A caster's stem slides in a tube that stands up inside a mower's electronics tub. Grit and water can climb that tube, and this part keeps them out of the tub. The datum is the stem's axis, with heights z as in the mower.

- Tub floor at z = 115.5. The tube is 17.4 mm across at its top, z = 119.
- A 17 × 2 O-ring lies round the tube, its middle at z = 116.5.
- The stem with its magnet reaches z = 136 and moves down 8 mm from there. Its clip is 14 mm across.
- Two 6 mm bosses end at z = 136.8, 16 mm either side of the axis, for 2.9 × 9.5 screws.
- A sensor board 1.6 mm thick lies at z = 138.5, on the same screws, and reads the magnet through this part.
- IP56; 200,000 a year.

The sensor has to see the magnet, so the part must be non-magnetic and thin on top. It is a moulded PC-ABS cup with a 1.7 mm top plate, whose underside clears the magnet by 0.8 mm.

The plate spreads into two ears that lie on the bosses. The board's own screws pass through them, so one pair of screws holds cap and board, and still reaches 6 mm into the bosses.

Below, the cup hangs round the tube to 0.2 mm above the floor. A recess of 10.28 mm radius at its mouth leaves 1.55 mm for the 2 mm O-ring, a squeeze of 22 per cent. The seal works radially, so the screws needn't press it. Above the recess the bore narrows from 17.9 to 17.4 mm, which clears the tube and the stem's clip.

The mould parts under the plate.

CAD program (build123d, mm):

```python
"""Stem cap. Shuts the caster's tube off from the tub, on an O-ring round the tube; the lift board's screws hold it."""

import math
from build123d import *

HEAVY_WALL = 3.5  # the tub's floor
SMALL = (2.9, 2.3, 3.2, 6)
FLOOR_Z = 112
LIFT_BOARD_Z = 138.5
LIFT_PITCH = 32
TUBE_D, STEM_CAP_Z = 17.4, 136.8


def whole(half):
    """An outline from its half, which runs along x and is mirrored across that axis."""
    return [(p[0], -p[1], *p[2:]) for p in half] + [p for p in half[::-1] if p[1]]


def corners_of(plan, inset):
    """The corners of a plan moved inward: point, way in, way out, turn, radius."""
    points = [Vector(p[0], p[1]) for p in plan]
    hand = math.copysign(1, sum(a.cross(b).Z for a, b in zip(points, points[1:] + points[:1])))
    for k, p in enumerate(points):
        a, b = (p - points[k - 1]).normalized(), (points[(k + 1) % len(points)] - p).normalized()
        turn = math.atan2(a.cross(b).Z, a.dot(b))
        radius = plan[k][2] if len(plan[k]) > 2 else 0
        yield (p + Vector(0, 0, hand).cross(a + b) * (inset / (1 + a.dot(b))), a, b, turn,
               radius and max(radius - inset * hand * math.copysign(1, turn), 0.4))


def outline(plan, z, inset=0):
    """A plan of (x, y, corner radius) as a wire at height z, which may be a function of x and y."""
    lift = lambda p: Vector(p.X, p.Y, z(p.X, p.Y) if callable(z) else z)
    bends = []
    for p, a, b, turn, r in corners_of(plan, inset):
        back = r * math.tan(abs(turn) / 2)
        bends.append([lift(p - a * back), lift(p + (b - a).normalized() * (r / math.cos(turn / 2) - r)), lift(p + b * back)] if r else [lift(p)])
    edges = []
    for bend, following in zip(bends, bends[1:] + bends[:1]):
        edges += [Edge.make_three_point_arc(*bend)] if len(bend) > 1 else []
        edges.append(Edge.make_line(bend[-1], following[0]))
    return Wire(edges)


def prism(plan, z0, z1, inset=0):
    return Solid.extrude(Face(outline(plan, z0, inset)), (0, 0, z1 - z0))


def section_of(profile):
    """A half section (r, z) to revolve about z."""
    return Face(Wire.make_polygon([(r, 0, z) for r, z in profile]))


def pin(x, y, z0, z1, d):
    return Solid.make_cylinder(d / 2, abs(z1 - z0), Plane((x, y, min(z0, z1))))


FLOOR_TOP = FLOOR_Z + HEAVY_WALL

rim, gland, ear = FLOOR_TOP + 0.2, TUBE_D / 2 + 1.58, LIFT_PITCH / 2 + 4.5
with BuildPart() as cap:
    revolve(section_of([(gland + 0.4, rim), (12, rim), (12.25, STEM_CAP_Z), (8.7, STEM_CAP_Z), (8.95, rim + 2.7), (gland, rim + 2.7), (gland, rim + 0.4)]), Axis.Z)
    add(prism(whole([(-ear, 4, 3), (0, 15, 13), (ear, 4, 3)]), STEM_CAP_Z, LIFT_BOARD_Z))
    add([pin(way * LIFT_PITCH / 2, 0, STEM_CAP_Z, LIFT_BOARD_Z, SMALL[2]) for way in (-1, 1)], mode=Mode.SUBTRACT)

result = cap.part
```
